Design the shaft of a direct-drive drone motor. It centres the turning bell and holds it down against propeller thrust. Heights are from the motor's mounting face, upward.

- Two ball bearings, bore 12 mm, at heights 6 to 12 and 22.5 to 28.5. A spacer fills the gap between their inner rings.
- Bell: bore 11.97 mm from 28.5 to its top face at 36; it must never turn or slide on the shaft.
- Propeller hub: stands on the bell at 36 and centres on the shaft, in a 16 mm recess 3.3 mm deep.
- Below, a cap bears on the lower bearing's inner ring at height 6. Its spigot reaches up to 7, and an M5 x 12 screw, whose head bears on the cap at height 3, draws it toward the shaft.
- Thrust 115 N upward; up to 4,400 rpm. Torque passes from bell to hub directly.
- Rain can reach the top.
- 1,800 a year.

Everything here is round and on one axis, so the shaft is turned. Bearing fits and a tapped end ask for a hard but tough steel that resists rain: 420 stainless, hardened, tempered, and ground on its seats.

The 12 mm shank runs from 7.5 to 36. One diameter serves both bearings and the bell, whose 11.97 mm bore gives a 0.03 mm press fit.

On top is a head 15.95 mm across and 3 mm high. Thrust lifts the bell against its underside: 115 N on about 72 mm², allowing for a 0.4 mm chamfer at the bell's bore, is 1.6 MPa. The corner between shank and head has a 0.3 mm radius, because a grinding wheel cannot make a sharp corner, and a sharp one may crack in hardening; the bell's chamfer clears the radius. The same head enters the hub's 16 mm recess, and stays 0.3 mm short of its floor so that the hub sits on the bell.

The lower end stops 0.5 mm above the cap's spigot. The M5 screw therefore clamps the bearing stack, and the cap never bottoms on the shaft. The thread is 9 mm deep and ends at 16.5; the screw ends at 15, so it does not bottom either.

CAD program (CadQuery, mm):

```python
"""Rotor shaft."""

import cadquery as cq

PITCH = {2.5: 0.45, 3: 0.5, 4: 0.7, 5: 0.8}
MOTOR_H = 36
BEARING_BORE = 12
SHAFT_LOW, SHAFT_HEAD, SHAFT_HEAD_T, SHAFT_THREAD = 7.5, 15.95, 3, 9
SHAFT_ROUND = 0.3  # under the head, inside the 0.4 chamfer of the bell's bore


def tapped(at, d, depth):
    """The room of a blind tapped hole: the thread, and the drilled run-out under it."""
    thread = cq.Workplane("XY", origin=at).circle(d / 2).extrude(depth)
    run_out = cq.Workplane("XY", origin=at).circle((d - PITCH[d]) / 2).extrude(depth + 3 * PITCH[d])
    return thread.union(run_out)


r, head, top = BEARING_BORE / 2, SHAFT_HEAD / 2, MOTOR_H + SHAFT_HEAD_T

result = (
    cq.Workplane("XZ")
    .moveTo(0, SHAFT_LOW)
    .lineTo(r - 0.5, SHAFT_LOW)
    .lineTo(r, SHAFT_LOW + 0.5)
    .lineTo(r, MOTOR_H - SHAFT_ROUND)
    .tangentArcPoint((SHAFT_ROUND, SHAFT_ROUND), relative=True)
    .lineTo(head, MOTOR_H)
    .lineTo(head, top - 0.5)
    .lineTo(head - 0.5, top)
    .lineTo(0, top)
    .close()
    .revolve(360, (0, 0, 0), (0, 1, 0))
    .cut(tapped((0, 0, SHAFT_LOW), 5, SHAFT_THREAD))
)
```
